Two of these hold down the rover's battery. The pack is 140 mm wide and 62 mm high, weighs 1.7 kg, and rests with its underside 20.5 mm above the floor sheet.

M4 screws come up through the floor from outside, 84 mm to each side of the pack's middle, and each must find a thread in your part. A sponge strip, 20 × 130 × 4 mm, is glued between you and the pack and should be squeezed by about 1.2 mm. An electronics tray hangs 100 mm above the floor; stay below 95 mm.

The rover jolts at up to 3 g, so count on 25 N upward for each one. To change the pack, someone slackens the screws by 4 mm from below and slides it out lengthwise. Four pieces a year.

A hat shape does it: over the pack, down both sides, and out into two feet. It is a 24 mm wide strip of 1.5 mm 5052, cut by laser and bent four times, feet first.

Inside it is 141 mm wide, half a millimetre clear of the pack on each side. The height follows from the stack: 20.5 + 62 mm to the pack's top, 2.8 mm of squeezed sponge and 1.5 mm of sheet. The feet stand 0.8 mm off the floor on their nuts' flanges, so the strap itself is 86 mm high and its top lies 86.8 mm above the floor.

The sponge spreads the 25 N, so the top bends to 25 × 141 / 8 / 9 = 49 MPa, well within the sheet's strength.

Sheet of 1.5 mm holds only two turns of M4, so each 22 mm foot has a 6.1 mm hole for a rivet nut.

The part in CadQuery (millimetres):

```python
"""Battery strap. z = 0 is the underside of its feet, 0.8 above the floor sheet; y runs across the pack."""

import math
import cadquery as cq

RIVET_NUT = {4: (6, 9, 0.8, 8), 5: (7, 10, 1, 9)}  # body, flange, its height, length as set
RIVET_HOLE = {d: size[0] + 0.1 for d, size in RIVET_NUT.items()}
PROFILE = 20
BATTERY = (200, 140, 62)
STRAP_SCREWS = (120, 168)
RUNNER_H = PROFILE + 0.5
STRAP_W, STRAP_T, STRAP_FOOT, STRAP_PAD, STRAP_SQUEEZE = 24, 1.5, 22, (20, 130, 4), 1.2


def bend_radius(thickness):
    return thickness if thickness < 3 else math.ceil(1.25 * thickness)


STRAP_HALF, STRAP_H = BATTERY[1] / 2 + 0.5, RUNNER_H + BATTERY[2] + STRAP_PAD[2] - STRAP_SQUEEZE + STRAP_T - RIVET_NUT[4][2]

inner = bend_radius(STRAP_T)
outer = inner + STRAP_T

result = (
    cq.Workplane("YZ")
    .moveTo(0, STRAP_H)
    .lineTo(STRAP_HALF + STRAP_T - outer, STRAP_H)
    .tangentArcPoint((outer, -outer))
    .lineTo(STRAP_HALF + STRAP_T, STRAP_T + inner)
    .tangentArcPoint((inner, -inner))
    .lineTo(STRAP_HALF + STRAP_FOOT, STRAP_T)
    .lineTo(STRAP_HALF + STRAP_FOOT, 0)
    .lineTo(STRAP_HALF + outer, 0)
    .tangentArcPoint((-outer, outer))
    .lineTo(STRAP_HALF, STRAP_H - STRAP_T - inner)
    .tangentArcPoint((-inner, inner))
    .lineTo(0, STRAP_H - STRAP_T)
    .close()
    .extrude(STRAP_W / 2, both=True)
    .mirror("XZ", union=True)
    .copyWorkplane(cq.Workplane("XY", origin=(0, 0, STRAP_T)))
    .pushPoints([(0, side * STRAP_SCREWS[1] / 2) for side in (-1, 1)])
    .hole(RIVET_HOLE[4], STRAP_T)
)
```
